Above a robot's elbow, a plate assembly passes the levelling motion from the rear link to the front link. This is its right-hand side wall.

Datum: the elbow axis and the robot's middle plane; angles count upward from forward.
- Elbow: a 688 bearing (8 × 16 × 5 mm), 9 to 14 mm from the middle. The forearm's side is at 8 mm. The upper arm's ear sweeps past at 15 mm, never beyond 30 mm from the axis on this part's side.
- Rear pivot: 45 mm out at 150°. A 684 bearing's inner ring, 5.6 mm across, begins at 21.5 mm and the link's wall at 21.8 mm. A shoulder screw holds it (4 mm shoulder, 2 mm of it in this part, then 6 mm of M3).
- Front pivot: 45 mm out at 50°. A 6 mm cross axle has its shoulder at 11.5 mm; the link's wall begins at 20.3 mm.

Each link pushes or pulls with up to 35 N. Errors in pivot spacing tilt the tool. 1,500 a year.

Pivot spacing decides whether the tool stays upright, so all three pivots are cut in one set-up. That points to milling from 6061 plate, which is also light enough for a moving elbow.

The wall is a sector, 54 mm in radius and 3.5 mm thick, that joins both pivots to the elbow directly. Within 30 mm of the axis its outside is cut back to 14 mm from the middle, which leaves 1 mm to the upper arm's ear.

A 20 mm hub on the inside holds the elbow bearing against a 0.7 mm lip and clears the forearm by 0.3 mm.

Bosses 18 mm across reach out to the links and stop 0.8 mm short of their walls. The rear boss ends in a 5.5 mm collar, which touches only the bearing's inner ring, and has a reamed pilot and M3 thread for the shoulder screw. The front boss is reamed 6 mm right through and pressed on the cross axle. The part is anodised black.

The model, in build123d:

```python
"""Right cheek."""

import math
from collections import namedtuple
from functools import cache
from build123d import *

def polar(radius, angle, about=(0, 0)):
    return (about[0] + radius * math.cos(math.radians(angle)), about[1] + radius * math.sin(math.radians(angle)))


LEVEL = 45
REAR_ANGLE, FRONT_ANGLE = 150, 50
PITCH = {2: 0.4, 2.5: 0.45, 3: 0.5, 4: 0.7, 5: 0.8, 6: 1, 8: 1.25, 10: 1, 12: 1}  # ISO 261; fine from 10
BEARINGS = {684: (4, 9, 4), 695: (5, 13, 4), 688: (8, 16, 5), 6900: (10, 22, 6), 6801: (12, 21, 5), 6803: (17, 26, 5), 6005: (25, 47, 12)}
LEAD = 0.3
SNUG = 0.01
PIN = 4
CHEEK_R, CHEEK_H, CHEEK_STEP, CHEEK_HUB, CHEEK_BOSS, CHEEK_EDGE = 54, (11.5, 15), 30, (9, 14), 9, 6
CHEEK_LIP = 0.7
COLLAR_D = 5.5
COLLAR_H = 0.5
PIVOT_SHOULDER = 6
PIVOT_THREAD = 6
SPACER_SEAT = 6
LEVEL_EYE = 10
REAR_OUT = 25.5
FRONT_OUT = 24
FORK_OUT = 17


def wrap(*circles):
    """The face inside a band laid counter-clockwise round circles (x, y, r); r < 0 is a hollow, no r a sharp corner."""
    circles = [(*c, 0)[:3] for c in circles]
    spans = []
    for (x0, y0, r0), (x1, y1, r1) in zip(circles, circles[1:] + circles[:1]):
        lean = (r0 - r1) / math.hypot(x1 - x0, y1 - y0)
        out = math.degrees(math.atan2(y1 - y0, x1 - x0) - math.acos(lean if abs(lean) < 1 - 1e-9 else math.copysign(1, lean)))
        spans.append((polar(r0, out, (x0, y0)), polar(r1, out, (x1, y1)), out))
    edges = []
    for (x, y, r), (_, come, first), (go, reach, last) in zip(circles, spans[-1:] + spans, spans):
        sweep = (last - first) % 360 if r > 0 else -((first - last) % 360)
        if r and math.dist(come, go) > 1e-4:
            edges.append(Edge.make_three_point_arc(come, polar(r, first + sweep / 2, (x, y)), go))
        if math.dist(go, reach) > 1e-4:
            edges.append(Edge.make_line(go, reach))
    return Face(Wire(edges))


def disc(d, at=(0, 0)):
    return Face(Wire.make_circle(d / 2, Plane(origin=at)))


def pad(faces, start, end, plane=Plane.XY, mode=Mode.ADD):
    """Extrudes faces between two heights over a plane."""
    faces = faces if isinstance(faces, list) else [faces]
    extrude([plane.offset(start).location * face for face in faces], end - start, dir=plane.z_dir, mode=mode)


def pocket(faces, start, end, plane=Plane.XY):
    pad(faces, start, end, plane, Mode.SUBTRACT)


def recess(d, at, face, floor):
    """A round seat from a face down to its floor, with a lead-in."""
    lead = face + math.copysign(LEAD, floor - face)
    section = [(0, face), (d / 2 + LEAD, face), (d / 2, lead), *[(d / 2, floor)] * (abs(floor - lead) > 1e-6), (0, floor)]
    add(Pos(*at) * Solid.revolve(Face(Wire.make_polygon([(r, 0, z) for r, z in section])), 360, Axis.Z), mode=Mode.SUBTRACT)


def mouth(d, at, face, way):
    """The lead-in at the far end of a reamed hole; way points into the hole."""
    recess(d, at, face, face + way * LEAD)


Drilling = namedtuple("Drilling", "at along kind d depth reach sink seat")
POINT = 0.3  # a drill's point, in diameters


def holes(piece, points, start, end, d, kind="drill", sink=0, seat=None, blind=False, plane=Plane.XY):
    """Drilled, reamed or tapped holes from height start to end; sink: countersink diameter; seat: counterbore (diameter, depth)."""
    depth, along = abs(end - start), plane.z_dir * math.copysign(1, end - start)
    core = d - PITCH[d] if kind == "tap" else d - 0.2 if kind == "ream" else d
    reach = depth + (2 * PITCH[d] if kind == "tap" else 0.6 if kind == "ream" else 0) if blind else None
    mouth = [(sink, 0), (d, (sink - d) / 2)] if sink else [(seat[0], 0), seat, (d, seat[1])] if seat else [(d, 0)]
    foot = [(d, depth), *([(core, depth), (core, reach)] if reach > depth else []), (0, reach + POINT * core)] if blind else [(d, depth), (0, depth)]
    cutter = Solid.revolve(Face(Wire.make_polygon([(0, 0, 0), *[(a / 2, 0, z) for a, z in mouth + foot]])), 360, Axis.Z)
    places = [plane.from_local_coords((x, y, start)) for x, y in points]
    add([Plane(at, z_dir=along).location * cutter for at in places], mode=Mode.SUBTRACT)
    piece.drillings = getattr(piece, "drillings", []) + [Drilling(tuple(at), tuple(along), kind, d, depth, reach, sink, seat) for at in places]


def done(piece):
    """The built solid, with the list of its holes for the shop."""
    solid = piece.part
    solid.drillings = getattr(piece, "drillings", [])
    return solid


def pivot_hole(piece, at, face, through=None):
    """The pilot and thread of a levelling pivot's shoulder screw, in a collar that faces away from the middle plane."""
    inward, pilot = -math.copysign(1, face), PIVOT_SHOULDER - BEARINGS[684][2]
    holes(piece, [at], face, face + inward * (pilot + 0.3), PIN, "ream", sink=PIN + 0.4, blind=True)
    holes(piece, [at], face, through or face + inward * (pilot + PIVOT_THREAD + 1), 3, "tap", blind=not through)


REAR_COLLAR, FRONT_COLLAR, WRIST_COLLAR = (face - BEARINGS[684][2] for face in (REAR_OUT, FRONT_OUT, FORK_OUT))  # what the pivots' inner rings bear on


def cheek(side):
    """One cheek of the elbow plate: a sector about the elbow, with a boss at each levelling pivot."""
    rear, front = polar(LEVEL, REAR_ANGLE), polar(LEVEL, FRONT_ANGLE)
    with BuildSketch() as shape:
        add(wrap((0, 0, CHEEK_EDGE), (*front, CHEEK_EDGE), (0, CHEEK_R - 10, 1), (*rear, CHEEK_EDGE)))
        add(Face(Wire([Edge.make_line((0, 0), polar(CHEEK_R, FRONT_ANGLE)), Edge.make_circle(CHEEK_R, start_angle=FRONT_ANGLE, end_angle=REAR_ANGLE), Edge.make_line(polar(CHEEK_R, REAR_ANGLE), (0, 0))])))
        add([disc(2 * CHEEK_BOSS, rear), disc(2 * CHEEK_BOSS, front), disc(2 * LEVEL_EYE)])
        fillet([v for v in shape.vertices() if 5 < math.hypot(v.X, v.Y) < LEVEL - 2], 3.2)
    with BuildPart() as p:
        pad(shape.face(), side * CHEEK_H[0], side * CHEEK_H[1])
        pocket(disc(2 * CHEEK_STEP), side * CHEEK_HUB[1], side * CHEEK_H[1])
        pad(disc(2 * LEVEL_EYE), side * (CHEEK_HUB[0] - CHEEK_LIP), side * CHEEK_H[0])
        pocket(disc(BEARINGS[688][1] - 2), 0, side * CHEEK_HUB[1])
        recess(BEARINGS[688][1] - SNUG, (0, 0), side * CHEEK_HUB[1], side * CHEEK_HUB[0])
        for at, collar in ((rear, REAR_COLLAR), (front, FRONT_COLLAR)):
            pad(disc(2 * CHEEK_BOSS, at), side * CHEEK_H[1], side * (collar - COLLAR_H))
        pad(disc(COLLAR_D, rear), side * (REAR_COLLAR - COLLAR_H), side * REAR_COLLAR)
        pivot_hole(p, rear, side * REAR_COLLAR, side * CHEEK_H[0])
        holes(p, [front], side * (FRONT_COLLAR - COLLAR_H), side * CHEEK_H[0], SPACER_SEAT, "ream")
        mouth(SPACER_SEAT, front, side * CHEEK_H[0], side)
    return done(p)


@cache
def make_right_cheek():
    return cheek(1)


result = make_right_cheek()
```
